Sheet for one tooth of a servo motor's stator. Twelve teeth, each stacked and wound by itself, are later set into a ring, welded outside and cast into resin.

- 85.2 million a year; the sheet that ends each stack is a separate item.
- Rotor: 31 mm across, ten poles, with a 0.5 mm air gap and up to 0.95 T in it. The field alternates at 250 Hz, and at 500 Hz for short times.
- Ring: no more than 57 mm outside.
- Coil: 90 turns of wire 0.42 mm over its enamel, 16 turns in the longest layer, with 0.6 mm of insulation between wire and iron.
- Neighbouring teeth must find their place in the ring without a fixture for each joint.
- Stacks are handled as solid pieces before winding.
- The ring must not turn in the resin.
- An earth pin, 1 mm across, lies along the back of one tooth in the ring and is welded to it.

At 250 Hz eddy losses matter, and they grow with the square of thickness. Sheet of 0.35 mm has half the eddy loss of 0.5 mm. I stamp M270-35A in a progressive die that also stacks the sheets.

The tooth is 4.2 mm wide. One tooth pitch at the 32 mm bore is 8.4 mm, so the tooth sees at most 0.95 × 8.4 / 4.2 = 1.9 T. The yoke, 2.1 mm at its joints, carries half that flux at the same density. Both are worked hard, which leaves the room for copper. The winding window is 8.3 mm long: 16 turns take 6.7 mm and the insulation 1.2 mm.

Two half-sheared pegs, 1.2 mm across and 0.18 mm high, lock each sheet into the next. A 1 mm tongue on one side enters a groove 0.04 mm wider on the next tooth and sets the ring. A round groove in the back keys the tooth in the resin.

CAD program (build123d, mm):

```python
"""Stator lamination."""

from functools import cache
from math import cos, radians, sin
from build123d import *

TEETH = 12
CORE_D = 56.4
BORE_D = 32
SHEET_T = 0.35
TOOTH_W, SHOE_BACK, YOKE_FACE = 4.2, 16.9, 25.2
WELD_GROOVE_D, TONGUE_D, TONGUE_R, TONGUE_PLAY = 1, 1, 27.1, 0.04
INTERLOCK_D, INTERLOCK_GRIP, INTERLOCK_H, INTERLOCKS = 1.2, 0.01, 0.18, ((18.5, 0), (25.8, 0))
SLOT_GAP = 1.2


def polar(r, angle):
    return r * cos(radians(angle)), r * sin(radians(angle))


def level(z, sketch):
    return Plane.XY.offset(z) * sketch


def spots(places, diameter):
    with BuildSketch() as area:
        with Locations(*places):
            Circle(diameter / 2)
    return area.sketch


def core_outline(bore=BORE_D):
    """The groove in each tooth's back keys the core in the resin; the earth pin is welded into one."""
    with BuildSketch() as ring:
        Circle(CORE_D / 2)
        Circle(bore / 2, mode=Mode.SUBTRACT)
        with PolarLocations(CORE_D / 2, TEETH):
            Circle(WELD_GROOVE_D / 2, mode=Mode.SUBTRACT)
    return ring.sketch


def slot_corners():
    """One slot, lying along +X, from its mouth round the back of the shoes to the yoke."""
    turned = lambda x, y: Vector(x, y).rotate(Axis.Z, -180 / TEETH)
    root, heel = turned(SHOE_BACK, TOOTH_W / 2), turned(YOKE_FACE, TOOTH_W / 2)
    neck = (SHOE_BACK - SLOT_GAP / 2 * sin(radians(180 / TEETH))) / cos(radians(180 / TEETH))
    side = [(BORE_D / 2 - 1, -SLOT_GAP / 2), (neck, -SLOT_GAP / 2), (root.X, root.Y), (heel.X, heel.Y)]
    return [*side, (YOKE_FACE / cos(radians(180 / TEETH)), 0), *[(x, -y) for x, y in reversed(side)]]


@cache
def tooth_outline():
    """One tooth. Each stack is wound by itself; tongue and groove then set the twelve to a ring."""
    half = 180 / TEETH
    with BuildSketch() as tooth:
        add(core_outline())
        Polygon((0, 0), polar(CORE_D, -half), polar(CORE_D, half), align=None, mode=Mode.INTERSECT)
        with Locations(Rot(Z=half), Rot(Z=-half)):
            Polygon(*slot_corners(), align=None, mode=Mode.SUBTRACT)
        add(spots([polar(TONGUE_R, half)], TONGUE_D))
        add(spots([polar(TONGUE_R, -half)], TONGUE_D + TONGUE_PLAY), mode=Mode.SUBTRACT)
    return tooth.sketch


outline = tooth_outline()
thickness = SHEET_T
interlocks = INTERLOCKS
peg_h = INTERLOCK_H

with BuildPart() as sheet:
    extrude(outline, thickness)
    extrude(spots(interlocks, INTERLOCK_D), peg_h or thickness, mode=Mode.SUBTRACT)
    if peg_h:
        extrude(level(thickness, spots(interlocks, INTERLOCK_D + INTERLOCK_GRIP)), peg_h)

result = sheet.part
```
